- Top member of the hoop behind a self-driving wheelchair's seat. It joins the hoop's two sides and carries a sensor mast.
- Datum: the middle of the bar's axis, in the plane of the hoop.
- Side members: 30 mm square tube with 2 mm walls, sloping down and outward at 56° to the bar. Their axes meet the bar's axis 181 mm apart.
- Mast: stands on a 68 × 58 mm steel pad, centred on top, with a 26 mm hole. Five leads, up to 4 mm thick, come down through it and run on inside the hoop to both sides.
- Load: somebody grabs the mast with 150 N, 505 mm above the bar, in any direction.
- In public view and within reach of hands. Quantity: 50 a year.

Leads have to pass from the mast through this bar into both sides, so it is a tube, and the same 30 × 30 × 2 mm S235 section as its neighbours makes flush corners. Each end is sawn at 28°, half the 56° turn, so that both tubes show the same cut face and the bore stays open round the corner. The length is 181 mm between the points where the axes meet.

A 22 mm hole in the middle of the top wall takes the leads. It is smaller than the pad's 26 mm hole, so the pad can shift a little in welding without covering it.

The grab gives 150 × 0.505 = 76 N m. Pulled sideways, half of it bends each side of the bar. At the hole the section modulus falls to about 920 mm³, so the stress is 41 MPa even without help from the pad. Pulled fore and aft, the closed section twists with only 12 MPa.

CAD program (CadQuery, mm):

```python
"""Hoop bar, along z from the point where its axis meets that of one side member; its top faces -x."""

import math
import cadquery as cq


def tan(degrees):
    return math.tan(math.radians(degrees))


TUBE_WALL = 2
TUBE_R = 3
HOOP_TUBE = 30
HOOP_X = 210
HOOP_SHOULDER = 406
HOOP_TOP = 583
HOOP_ANGLE = 34
HOOP_TOP_X = HOOP_X - (HOOP_TOP - HOOP_SHOULDER) * tan(HOOP_ANGLE)

length = 2 * HOOP_TOP_X
mitre = HOOP_TUBE * tan(45 - HOOP_ANGLE / 2)  # rise of the mitred ends over one tube width


def rod(width, radius):
    return (
        cq.Workplane("XY", origin=(0, 0, -HOOP_TUBE))
        .rect(width, width)
        .extrude(length + 2 * HOOP_TUBE)
        .edges("|Z")
        .fillet(radius)
    )


tube = rod(HOOP_TUBE, TUBE_R).cut(rod(HOOP_TUBE - 2 * TUBE_WALL, TUBE_R - TUBE_WALL))

# side view between the two mitres
mitred = (
    cq.Workplane("XZ")
    .polyline([
        (-HOOP_TUBE, -mitre),
        (HOOP_TUBE, mitre),
        (HOOP_TUBE, length - mitre),
        (-HOOP_TUBE, length + mitre),
    ])
    .close()
    .extrude(HOOP_TUBE, both=True)
)

hole = (
    cq.Workplane("YZ", origin=(-HOOP_TUBE / 2, 0, HOOP_TOP_X))
    .circle(22 / 2)
    .extrude(TUBE_WALL + 1)
)

result = tube.intersect(mitred).cut(hole)
```
